For the waitress robot's costume we want a small soft hat with a turned-up brim, 300 a year.

Take the top of the head as datum. The head is an oval that measures, across and front to back:
- 22 mm down: 114 x 122 mm
- 50 mm down: 166 x 176 mm
- 85 mm down: 198 x 210 mm

A round hook-and-loop dot, 16 mm across and 4 mm thick, sits on top of the head and holds the hat. Staff pull it off to clean the head. The eyes light up just below, so at the front nothing may hang lower than 60 mm under the datum. At the back it may come down further. The smoked visor over the eyes stands 3 mm proud of the head; its top edge lies 53 mm under the datum in front and 67 mm at its ends on the sides. A gilt badge, 46 x 32 mm, goes on the front with its middle 35 mm below the datum. Apart from thin gilt cords the hat carries nothing else, and the room is warm and sometimes damp.

Felt looks like a real hat and keeps its form once it has been shaped hot over a block. Plain wool felt slackens in warm, damp air, so it gets a water-resistant hat stiffener on the block. One block serves 300 a year. The felt is 2 mm thick throughout.

The eyes must stay clear while the back may come lower, so the opening is tilted by 12°. Its front edge lies about 52 mm below the top of the head, and its back edge about 96 mm. The opening is 206 mm wide outside, which leaves roughly 5 mm beside the head, 3 mm behind it and 1 mm to the visor's top edge in front. The hat therefore rests on its dot and doesn't rub the paint. If it is put on askew, its front edge can touch the visor.

The brim is part of the same sheet: a fold that rises at the sides and dips in front. From the opening up, every section is smaller than the one below, so the hat lifts straight off its block. The crown closes over the dot, and its outside ends 6 mm above the head.

The part in CadQuery (millimetres):

```python
"""Hat.

The rows give heights on the robot, where the top of the head is CROWN_Z and the front faces -y.
The part itself is turned level: its origin is the middle of the tilted opening, 75 below the top of the head,
and z stands square to the opening. The felt's edge lies at z = 1.
"""

import math
import cadquery as cq

CROWN_Z = 1486
HAT_Z, HAT_TILT, HAT_PAD, FELT = 1411, 12, 4, 2
HAT = [
    (HAT_Z, 103, -40, 166, HAT_TILT, 0),
    (1436, 98, -35, 160, 9, 2),
    (1460, 89, -27, 152, 4, 8),
    (1469, 83, -20, 145, 2, 11),
    (1471, 74, -12, 136, 1, 10),
    (1472, 64, -4, 125, 0, 5),
    (1479, 49, 10, 108, 0, 1),
    (1489, 29, 29, 88, 0, 0),
    (CROWN_Z + HAT_PAD + FELT, 12, 46, 70, 0, 0),
]


def even(rows, count):
    """So many rows at even steps, on curves that pass through the given rows and never overshoot them."""
    steps = [math.dist(a[:4], b[:4]) ** 0.7 for a, b in zip(rows, rows[1:])]
    rates = [[(v - u) / h for u, v in zip(a, b)] for a, b, h in zip(rows, rows[1:], steps)]
    slopes = [rates[0], *([2 * p * q / (p + q) if p * q > 0 else 0 for p, q in zip(a, b)] for a, b in zip(rates, rates[1:])), rates[-1]]
    out = []
    for i in range(count):
        s, k = i * sum(steps) / (count - 1), 0
        while k < len(steps) - 1 and s > steps[k]:
            s, k = s - steps[k], k + 1
        t, h = s / steps[k], steps[k]
        out.append([(1 + 2 * t) * (1 - t) ** 2 * a + t * (1 - t) ** 2 * h * p + t * t * (3 - 2 * t) * b + t * t * (t - 1) * h * q for a, b, p, q in zip(rows[k], rows[k + 1], slopes[k], slopes[k + 1])])
    return out


def oval(front, back, count=32):
    """Points round a unit oval, with its fullness in front (-y) and behind."""
    for k in range(count):
        c, s = math.cos(math.tau * k / count), math.sin(math.tau * k / count)
        n = back if s > 0 else front
        r = (abs(c) ** n + abs(s) ** n) ** (-1 / n)
        yield r * c, r * s


def tilted(rows, count):
    return [[cq.Vector(half * c, (back + front + s * (back - front)) / 2, z - s * (back - front) / 2 * math.tan(math.radians(tilt)) + rise * (1 - 1.6 * max(-s, 0) ** 4)) for c, s in oval(2.15, 2.15)] for z, half, front, back, tilt, rise in even(rows, count)]


def inset(rings, wall):
    """The rings moved square to their skin, inward by wall or outward if it is negative; the first and the last stay flat."""
    out, n, last = [], len(rings[0]), len(rings) - 1
    for i, ring in enumerate(rings):
        before, after = rings[max(i - 1, 0)], rings[min(i + 1, last)]
        points = [p - (ring[(k + 1) % n] - ring[k - 1]).cross(after[k] - before[k]).normalized() * wall for k, p in enumerate(ring)]
        if i in (0, last):
            across = (ring[0] - ring[n // 2]).cross(ring[n // 4] - ring[3 * n // 4]).normalized()
            middle = sum(points, cq.Vector()) * (1 / n)
            points = [p - across * (p - middle).dot(across) for p in points]
        out.append(points)
    return out


def skin(rings, wall=0):
    """A smooth solid, lofted through rings of points."""
    return cq.Solid.makeLoft([cq.Wire.assembleEdges([cq.Edge.makeSpline(ring, periodic=True, parameters=list(range(len(ring) + 1)))]) for ring in inset(rings, wall)])


def seen_from(place, rings):
    """The rings in the coordinates of a piece that stands at place."""
    plane = cq.Plane(place)
    return [[plane.toLocalCoords(p) for p in ring] for ring in rings]


HAT_PLACE = cq.Location((0, (HAT[0][2] + HAT[0][3]) / 2, HAT_Z), (-HAT_TILT, 0, 0))
HAT_RINGS = seen_from(HAT_PLACE, tilted(HAT, 26))

below = cq.Workplane("XY", origin=(0, 0, 1)).rect(300, 300).extrude(-10)

result = cq.Workplane(obj=skin(HAT_RINGS)).cut(below).cut(cq.Workplane(obj=skin(HAT_RINGS, FELT)))
```
